Design the shaft that turns the gripper at the tip of a robot arm. Heights are from the bench.

Grippers clamp on 15 mm h7, over 10 mm of height; the arm's cover ends at z = 51, above them. A toothed pulley with a 15 mm bore sits from z = 56.5 to 76, held by an M4 set screw at z = 72. Its belt pulls up to 126 N at z = 62.5, before pretension. Two 6002 bearings (15 × 32 × 9) stand at z = 82 to 91 and 110 to 119, with a spacer between their inner rings; the whole stack must be clamped on the shaft.

An M5 inductive sensor with 1.5 mm range looks down from z = 133.6, 4.6 mm off the axis, and has to switch once a turn. The load is 22 N downward and 3 N m. Indoor, handled daily, no lubrication; 1,000 a year.

Hands and clamps touch the lower end every day, so it is bare 303 stainless, which doesn't rust indoors and turns well. One diameter of 15 mm serves gripper, pulley and both bearings. It starts at z = 40, and leaves 10.5 mm of full diameter below the cover.

A 20 mm collar from z = 76 to 82 is the shoulder for the lower bearing, and the pulley's stop. Above the upper bearing an M14 × 1 thread takes a locknut that clamps the stack. Seats, collar and thread are cut in one chucking, so they run true.

Bending is small: 126 N × 24 mm on 331 mm³ is 9 MPa at the lower bearing, and 18 MPa if pretension doubles the pull.

Two flats are milled. One, 0.5 mm deep, gives the set screw a seat and keeps its burr off the bore. The other lowers one side of the top by 4 mm for the sensor; clean switching is to be tested.

The part in CadQuery (millimetres):

```python
"""Tool shaft."""

import cadquery as cq

SHAFT_FLAT = 0.5
TOOL_D, TOOL_Z = 15, 40  # h7, for a clamp collar
TOOL_TOP, COLLAR, WRIST_BEARING_Z = 133, (20, 6), (82, 110)
PULLEY_SCREW_Z = 72
BEARINGS = {"6000": (10, 26, 8), "7001": (12, 28, 8), "6802": (15, 24, 5), "6002": (15, 32, 9)}  # bore, outside, width


def turned(*points):
    """Revolves an outline of (diameter, z) about z."""
    return cq.Workplane("XZ").polyline([(d / 2, z) for d, z in points]).close().revolve(360, (0, 0), (0, 1))


TOOL_THREAD = (14, 1, WRIST_BEARING_Z[1] + BEARINGS["6002"][2], 128)  # diameter, pitch, from, to
PULLEY_FLAT = (TOOL_D / 2 - SHAFT_FLAT, PULLEY_SCREW_Z - 3.5, PULLEY_SCREW_Z + 3.5)  # from the axis, from, to
INDEX_FLAT = (3, TOOL_THREAD[3] + 1, TOOL_TOP + 3)  # the index sensor sees this step


def tool_shaft_outline():
    d, pitch, start, end = TOOL_THREAD
    seat, c = WRIST_BEARING_Z[0], 0.5
    return [(0, TOOL_Z), (TOOL_D - 2 * c, TOOL_Z), (TOOL_D, TOOL_Z + c), (TOOL_D, seat - COLLAR[1]), (COLLAR[0], seat - COLLAR[1]), (COLLAR[0], seat), (TOOL_D, seat),
            (TOOL_D, start - 1.5), (d - 1.5, start - 1.5), (d - 1.5, start + 0.5), (d, start + 0.5), (d, end - 0.75), (d - 1.5, end), (d - 1.5, TOOL_TOP - c), (d - 1.5 - 2 * c, TOOL_TOP), (0, TOOL_TOP)]


shaft = turned(*tool_shaft_outline())
for from_axis, low, high in (PULLEY_FLAT, INDEX_FLAT):
    shaft = shaft.cut(
        cq.Workplane("XY", origin=(-TOOL_D, -TOOL_D, low))
        .box(2 * TOOL_D, TOOL_D - from_axis, high - low, centered=False)
    )

result = shaft
```
